A vacuum gripper for porcelain slabs has a rectangular welded frame. This piece closes one short end of it.

What it has to do:
- Join two side members, each 40 wide and 60 high, whose inner faces are 520 apart. Its outer face lines up with their ends.
- Stay within their height, since suction cups and hoses work above and below.
- Keep the sides level with each other when one carries 120 N more than the other (a quarter of a 24 kg slab, lifted at 2 g).
- Weigh no more than 4 kg, as it hangs on a robot's wrist.
- Survive powder coating in an oven after welding.

Quantity: 80 a year.

A hollow section of 40 x 60 x 4 in S235, sawn square to 520 mm, matches the side members' height, so top and bottom finish flush and the weld can run all round. It weighs 2.8 kg. A solid bar of that size would weigh nearly 10.

The load is small. With both ends held, 120 N over 520 mm gives 31 N m, which is about 3 MPa in this section. The closed tube also resists twist, which an angle or a flat would not.

Welding shuts both ends. Air trapped inside would expand in the powder oven and blow through the weld or the coating, so one 5 mm hole is drilled in the middle of the underside as a vent. There it also drains and collects no dust.

The model, in build123d:

```python
"""Frame end."""

from typing import NamedTuple
from build123d import *

PITCH = {3: 0.5, 4: 0.7, 5: 0.8, 6: 1, 8: 1.25, 10: 1.5, 12: 1.75, 16: 2, 20: 2.5, 24: 3}
X, Y, Z = Vector(1, 0, 0), Vector(0, 1, 0), Vector(0, 0, 1)


class Holes(NamedTuple):
    """Like holes in the face `on`, whose normal points out of the work."""
    on: Plane
    spots: list
    d: float
    depth: float
    thread: float = 0  # length of thread; 0 for a plain hole
    through: bool = False
    sink: tuple = ()  # counterbore: diameter, depth, height cleared above the face
    reamed: bool = False
    fine: float = 0  # pitch of a fine thread
    lead_in: float = 0

    @property
    def pitch(self):
        return self.fine or PITCH[self.d]

    @property
    def core(self):
        return self.d - self.pitch if self.thread else self.d


def face(origin, out, across=None):
    return Plane(origin, x_dir=across or (Y if abs(out.X) > 0.99 else X), z_dir=out)


def level(z, out=Z):
    return face((0, 0, z), out)


def spun(points, at=Plane.XY):
    """A solid of revolution about the normal of `at`, from (radius, height) corners."""
    with BuildPart() as part:
        with BuildSketch(Plane(at.origin, x_dir=at.x_dir, z_dir=-at.y_dir)):
            Polygon(*points, align=None)
        revolve(axis=Axis(at.origin, at.z_dir))
    return part.part.solid()


def drill(*tables):
    """Cuts the holes into the part that is being built."""
    for h in tables:
        top = h.sink[2] if h.sink else 0.5
        wall = [(h.sink[0] / 2, top), (h.sink[0] / 2, -h.sink[1]), (h.d / 2, -h.sink[1])] if h.sink else [(h.d / 2, top)]
        if h.lead_in:
            wall = [(h.d / 2 + h.lead_in + top, top), (h.d / 2, -h.lead_in)]
        if h.through:
            wall += [(h.d / 2, -h.depth - 0.5), (0, -h.depth - 0.5)]
        else:
            wall += [(h.d / 2, -h.thread), (h.core / 2, -h.thread)] * bool(h.thread) + [(h.core / 2, -h.depth), (0, -h.depth - 0.3 * h.core)]
        bit = spun([(0, top), *wall])
        add([bit.moved(h.on.location * Pos(*spot)) for spot in h.spots], mode=Mode.SUBTRACT, clean=False)


def box_section(wide, high, wall, length):
    """EN 10219 hollow section along x."""
    with BuildPart() as tube:
        with BuildSketch(Plane.YZ):
            RectangleRounded(wide, high, 2 * wall)
            RectangleRounded(wide - 2 * wall, high - 2 * wall, wall, mode=Mode.SUBTRACT)
        extrude(amount=length)
    return tube.part


FRAME_TUBE = (40, 60, 4)
FRAME_HALF = 280
FRAME_INSIDE = FRAME_HALF - FRAME_TUBE[0] / 2
END_VENT = Holes(level(-FRAME_TUBE[1] / 2, -Z), [(FRAME_INSIDE, 0)], 5, FRAME_TUBE[2], through=True)

with BuildPart() as tube:
    add(box_section(*FRAME_TUBE, 2 * FRAME_INSIDE))
    drill(END_VENT)

result = tube.part
```
